- Hangs a swinging arm under a robot's base plate. The same piece serves two wheel arms and two arms of the brush head.
- Datum: the pivot axis, level and across the robot; x forward.
- The base plate's underside is 40 mm above the axis.
- Arm: 31 mm wide over its bush flanges, on a pin of 9.95 mm.
- Base plate: M4 threads at (−8, −7) and (8, 7); pressed 4 mm dowels at (−8, 7) and (8, −7), which set the arm's direction. The dowels' distance scatters by a few tenths.
- Worst load on one side of the arm, not all at once: 390 N upright, 310 N fore and aft, 100 N sideways.
- Dry floor dust. 800 a year.

A U of bent steel takes the pin on both sides of the arm and bolts flat to the plate. I cut it from S235, bend it and zinc it.

The upright load decides the thickness. 390 N pulls one cheek down, 10.3 mm outside the nearest screw, and bends the top, where the holes leave about 21 mm of the width. At 3 mm thick that is 4,017 / 31.5 = 128 MPa; at 2 mm it would be about 270 MPa, past the yield of 235 MPa. Sideways, 100 N at 37 mm below the top bends a cheek 30 mm wide: 3,700 / 45 = 82 MPa. Fore and aft, 310 N gives only about 25 MPa.

The cheeks stand 31.6 mm apart, which leaves the arm 0.6 mm of play. The 10 mm pin holes are drilled after bending, so that they line up.

One dowel goes in a 4.05 mm hole. The other goes in a slot of the same width, 5 mm long, that points at the hole. It takes up the scatter in distance but still fixes the direction.

The model, in CadQuery:

```python
"""Pivot bracket."""

import cadquery as cq

BASE_Z = 100
STIRRUP_T = 3
WHEEL_D = 120
AXLE_Z = WHEEL_D / 2
ARM_W = 29
PIVOT_D, PIVOT_GAP = 10, ARM_W + 2.6

STIRRUP_W, STIRRUP_END, STIRRUP_HOLES, STIRRUP_DOWELS = 30, -12, [(-8, -7), (8, 7)], [(-8, 7), (8, -7)]
DOWEL_HOLE, DOWEL_SLOT = 4.05, 5    # a stirrup takes one dowel in a hole and the other in a slot of that width, with room for the zinc


def make_pivot_bracket():
    """A stirrup under the base plate, for a wheel arm or an arm of the head. Its slot points at its dowel hole, and takes up the scatter of the dowels' distance."""
    top = BASE_Z - AXLE_Z
    height = top - STIRRUP_END
    hole, slot = (cq.Vector(*at) for at in STIRRUP_DOWELS)

    end = cq.Workplane("XY", origin=(0, 0, STIRRUP_END))
    inside = (
        end.box(STIRRUP_W, PIVOT_GAP, height - STIRRUP_T, centered=(True, True, False))
        .edges("|X and >Z").fillet(STIRRUP_T)
    )
    pivot = cq.Workplane("XZ").circle(PIVOT_D / 2).extrude(30, both=True)

    return (
        end.box(STIRRUP_W, PIVOT_GAP + 2 * STIRRUP_T, height, centered=(True, True, False))
        .edges("|X and >Z").fillet(2 * STIRRUP_T)
        .cut(inside)
        .cut(pivot)
        .copyWorkplane(cq.Workplane("XY", origin=(0, 0, top)))
        .pushPoints(STIRRUP_HOLES).circle(4.5 / 2).cutBlind(-STIRRUP_T)
        .copyWorkplane(cq.Workplane("XY", origin=(0, 0, top)))
        .pushPoints(STIRRUP_DOWELS[:1]).circle(DOWEL_HOLE / 2).cutBlind(-STIRRUP_T)
        .copyWorkplane(cq.Workplane(cq.Plane(slot + cq.Vector(0, 0, top), slot - hole, (0, 0, 1))))
        .slot2D(DOWEL_SLOT, DOWEL_HOLE).cutBlind(-STIRRUP_T)
    )


result = make_pivot_bracket()
```
